Two vehicle keys are sold together and must not part in a drawer or pocket. We need the link between them. Each key is 2.5 mm thick and has an eye 15.6 mm long and 4.2 mm wide, with 2.1 mm of metal between the eye and the end of the key. Both keys should swing freely and lie flat against each other. The owner must be able to take one off by hand, without tools, and put it back. It gets wet and is handled every day. Keep it under 25 mm across, so that it does not knock on the dashboard. 100,000 a year.

A ring that opens by hand and closes itself has to be springy, so it is coiled from 0.9 mm spring steel wire and nickel plated against rust.

It makes 700°, nearly two full turns. A key threaded in at one end must travel almost a whole turn between the coils before it is free, which does not happen by chance. The pitch is 0.92 mm, so the turns lie practically closed.

The mean radius of 9.5 mm gives 18.1 mm inside, ample for two bows with 2.1 mm of metal at the eye, and 19.9 mm outside. Both turns together are 1.8 mm thick and leave 2.4 mm free in the 4.2 mm eye, so the keys slide and swing.

The model, in CadQuery:

```python
"""Split ring."""

import math

import cadquery as cq

RING_R, RING_WIRE, RING_PITCH, RING_WRAP = 9.5, 0.9, 0.92, 700  # an even coil with no crimp at its ends

coil = cq.Wire.makeHelix(
    RING_PITCH, RING_PITCH * RING_WRAP / 360, RING_R, center=cq.Vector(0, 0, -RING_PITCH)
)
coil_start = cq.Plane(
    origin=(RING_R, 0, -RING_PITCH),
    xDir=(1, 0, 0),
    normal=(0, 2 * math.pi * RING_R, RING_PITCH),
)
ring = cq.Workplane(coil_start).circle(RING_WIRE / 2).sweep(coil, isFrenet=True)

result = ring
```
